Design the fixed member of a 25 mm screw slide, twelve a year, for a clean lab bench. From the middle of its underside, with x along the travel: M6 mounting screws at x = ±12.5 and 3 mm dowels at ±21.5; two roller rails 60 long and 6 high with their lower faces 5.5 up, backs at y = ±18 and M2 screws at x = ±7.5 and ±22.5, y = ±20.5; and a lead screw 11.5 up, in a 6 mm bush between thrust bearings of 9 mm diameter seated at x = 27.8 and 31.3, pushing with up to 225 N. The table over it has a ceiling 12 up, a channel 15 wide and 17.7 high from x = 3, and end plates 91.6 apart that should stop on this part; a sensor board sits at x = -25.5 (M2 at y = -4 and 2.5, plug below at y = 10.5), and a 3 mm spring pin stands at x = -16.5, y = 10.5.

Rails, bush and dowels must agree to a few hundredths, so I mill this from 6061-T6 and cut rail seats, dowel holes and boss in one set-up from above, then bore the boss from the end, set by those seats.

The length follows from the stops: 91.6 - 25 = 66.6 mm, so the end plates meet its ends. The plate is 47 wide and 5.5 thick. Two ribs, 3 x 3 mm, stand behind the rails and line them up while their screws are tightened.

A boss 3.5 mm thick carries the bush, with a thrust bearing on each face. It is 13 wide and ends 17.2 up, which leaves 1 mm at each side of the table's channel and 0.5 above. At 225 N its root sees 225 x 6/(13 x 3.5²/6) = 51 MPa, far below the alloy's yield.

The M2 holes run right through, so they tap cleanly and hold no chips. A slot of 11 x 7 mm lets the sensor's plug in from below.

The part in build123d (millimetres):

```python
"""Stage base. The origin lies 1 mm above the middle of its underside."""

from build123d import *

CLEAR = {2: 2.4, 2.5: 2.9, 3: 3.4, 4: 4.5, 5: 5.5, 6: 6.6}
LEAD_IN = 0.3
PITCH = 25
TRAVEL = 25
AXIS_Z = 10.5
TABLE_L = 101.6
PLATE_T = 5
MOUNTS = [(-PITCH / 2, 0), (PITCH / 2, 0)]
GUIDE_W = 5.5
GUIDE_GAP = 1
GUIDE_HOLE = 2.5
GUIDE_XS = (-22.5, -7.5, 7.5, 22.5)
GUIDE_Y = 24
STAGE_BASE_L = TABLE_L - 2 * PLATE_T - TRAVEL
STAGE_BASE_W, BASE_SINK, LEDGE_Z, RIB_W, RIB_H = 2 * GUIDE_Y - GUIDE_GAP, 1, 4.5, 3, 3
INNER_BACK = GUIDE_Y - GUIDE_GAP / 2 - GUIDE_W
BOSS_X, BOSS_W, BOSS_TOP = (27.8, 31.3), 13, 16.2
BUSH_D = 6
SPRING_XS = (-16.5, 42)
SPRING_Y = 10.5
ANCHOR_D = 3
DOWEL_D = 3
DOWEL_AT = 21.5
DOWELS = [(-DOWEL_AT, 0), (DOWEL_AT, 0)]
HOME_AT = -25.5
HOME_SCREWS = [(0, -4), (0, 2.5)]
HOME_WIRE_Y = 10.5
WIRE_SLOT = (11, 7, 2.5)
CUT = Mode.SUBTRACT


def span(size, middle=0):
    return middle - size / 2, middle + size / 2


def pad(x, y, z, r=0, mode=Mode.ADD):
    """A pad or pocket between the given limits, its upright corners rounded by r."""
    with BuildSketch(Plane.XY.offset(z[0])) as outline:
        with Locations((sum(x) / 2, sum(y) / 2)):
            RectangleRounded(x[1] - x[0], abs(y[1] - y[0]), r) if r else Rectangle(x[1] - x[0], abs(y[1] - y[0]))
    extrude(outline.sketch, z[1] - z[0], mode=mode)


def rounds(plane, spots, d, length, mode=Mode.ADD):
    """Round bosses on a plane, or holes with mode CUT; a negative length runs against the plane's normal."""
    with BuildSketch(plane) as circles:
        with Locations(*spots):
            Circle(d / 2)
    extrude(circles.sketch, length, dir=plane.z_dir, mode=mode)


def holes(plane, spots, d, depth):
    rounds(plane, spots, d, depth, CUT)


def round_edges(part, d):
    return part.edges().filter_by(GeomType.CIRCLE).filter_by(lambda e: abs(2 * e.radius - d) < 0.001)


with BuildPart() as part:
    with BuildSketch(Plane.XY.offset(-BASE_SINK)):
        Rectangle(STAGE_BASE_L, STAGE_BASE_W)
    extrude(amount=BASE_SINK + LEDGE_Z)
    ledge = Plane.XY.offset(LEDGE_Z)
    with BuildSketch(ledge):
        with GridLocations(0, 2 * INNER_BACK - RIB_W, 1, 2):
            Rectangle(STAGE_BASE_L, RIB_W)
    extrude(amount=RIB_H)
    pad(BOSS_X, span(BOSS_W), (LEDGE_Z, BOSS_TOP))
    holes(Plane.YZ.offset(BOSS_X[0]), [(0, AXIS_Z)], BUSH_D, BOSS_X[1] - BOSS_X[0])
    chamfer(round_edges(part, BUSH_D).sort_by(Axis.X)[-1], LEAD_IN)
    through = -LEDGE_Z - BASE_SINK
    holes(ledge, MOUNTS, CLEAR[6], through)
    holes(ledge, [(x, side * (INNER_BACK + GUIDE_HOLE)) for x in GUIDE_XS for side in (-1, 1)], 2, through)
    holes(ledge, [(HOME_AT + x, y) for x, y in HOME_SCREWS], 2, through)
    holes(ledge, DOWELS, DOWEL_D, through)
    holes(ledge, [(SPRING_XS[0], SPRING_Y)], ANCHOR_D, through)
    pad(span(WIRE_SLOT[0], HOME_AT), span(WIRE_SLOT[1], HOME_WIRE_Y), (-BASE_SINK, LEDGE_Z), WIRE_SLOT[2], CUT)

result = part.part
```
